- Closes the back of a small camera-gimbal motor and covers the leads that turn in there.
- Datum: the motor's shoulder, which lies on the face of a round housing of 26 mm; z points outward.
- The motor's rim offers a neck of 22.8 mm up to z 0.9, then a lip of 23.6 mm up to z 1.9. The cap has nothing else to hold on to.
- Up to four leads, the thickest 1.2 mm, come in from one side as a bundle 2.4 mm wide, between z 2.4 and 4.8. They must not be pinched.
- On one of the two motors, an arm passes 17.6 mm from the axis.
- It has to come off for work on the wiring and go back on, without tools or screws.
- Load: vibration only. Outdoors, dry.
- Two per aircraft, 80,000 a year.

With only a lip to hold on to, the cap has to snap. Three beads, each 4 mm long, close to 23.2 mm behind the 23.6 mm lip, so each moves out by 0.2 mm on the way over and strains the skirt by some 2 %. Nylon takes that again and again, where a stiffer plastic might crack. Sloping faces on both sides of the snap let the part strip from its mould without a slide.

A closed ring would be plainer, but the cap couldn't be taken off by hand. With a ring that closes to 22.9 mm, the 1.2 mm skirt has to open by 0.35 mm all round, which takes 200 to 300 N, even in moist nylon of 1,000 MPa. A back that slopes at 61° to the axis, with a friction of 0.2, makes that a pull of 600 N or more.

The beads are evenly spaced, clear of the slot, and slope at 45° on both sides. The mouth between them opens to 23.7 mm. At 0.2 mm the skirt pushes back with about 2 N per millimetre of its round, and a bead bends some 10 mm of it, which makes 20 N. With the 45° slope and the same friction, each bead lifts over the lip with 20 × 1.2 / 0.8, or roughly 30 N, one after the other as the cap is tilted. That still holds a cap of under 2 g against vibration.

The outside is 26 mm like the housing, so the two read as one drum. The cap is 6 mm deep with a 1.1 mm end wall, which leaves 3 mm behind the motor's lip for the leads to turn. A slot in the skirt, 3.6 mm wide and 4.8 mm deep, lets them in. It is open at the mouth, so the cap goes on after the wiring is done. The outer edge has a 0.9 mm round.

CAD program (build123d, mm):

```python
"""Motor cap."""

import math
from build123d import *

DRUM_D = 26
JOINT_LIP = (22.8, 23.6, 0.9, 1.9)  # neck and lip that a cap snaps over: diameters, depths
CAP_SLOT = (3.6, 4.8)  # width and depth of the leads' way into a motor's cap
CAP_BEAD = (23.2, 4)  # diameter that the three beads behind the lip close to, and their length


def turned(outline):
    """The solid of an outline (radius, z) about z."""
    return Solid.revolve(Face(Wire.make_polygon([(r, 0, z) for r, z in outline])), 360, Axis.Z)


def rounded(w, l, r, z=0):
    """A rectangle with round corners at a height."""
    outline = Wire.make_rect(w, l, Plane.XY.offset(z))
    return outline.fillet_2d(r, outline.vertices()) if r else outline


def block(w, l, z0, z1, r=0, draft=1):
    """A block of w by l at z0, which narrows toward z1."""
    less = abs(z1 - z0) * math.tan(math.radians(draft))
    return Solid.make_loft([rounded(w, l, r, z0), rounded(w - 2 * less, l - 2 * less, r and r - less, z1)], ruled=True)


def cap_slot():
    wide, deep = CAP_SLOT
    return Pos(DRUM_D / 2, 0) * block(5, wide, 0, deep, draft=3)


depth = 6
slot = True

neck, lip, under, back = JOINT_LIP
r = DRUM_D / 2
inner, long = CAP_BEAD[0] / 2, CAP_BEAD[1]
top = under - 0.03 - (lip / 2 - inner)  # the slope above it just clears the lip's edge
bead = turned([(inner, 0.45), (inner, top), (inner + 0.3, top + 0.3), (inner + 0.3, 0.15)])  # slopes of 45 degrees, so that the cap comes off by hand
with BuildPart() as cap:
    add(turned([(0, depth), (r - 0.05, depth), (r + 0.05, 0.45), (r - 0.3, 0.1), (lip / 2 + 0.05, 0.1), (lip / 2 + 0.02, depth - 1.1), (0, depth - 1.1)]))
    fillet(cap.edges().group_by(Axis.Z)[-1], 0.9)
    for angle in (60, 180, 300):  # clear of the slot
        add(bead & Rot(0, 0, angle) * Pos(DRUM_D / 2, 0) * block(5, long, 0, 2, draft=0))
    if slot:
        add(cap_slot(), mode=Mode.SUBTRACT)

result = cap.part
```
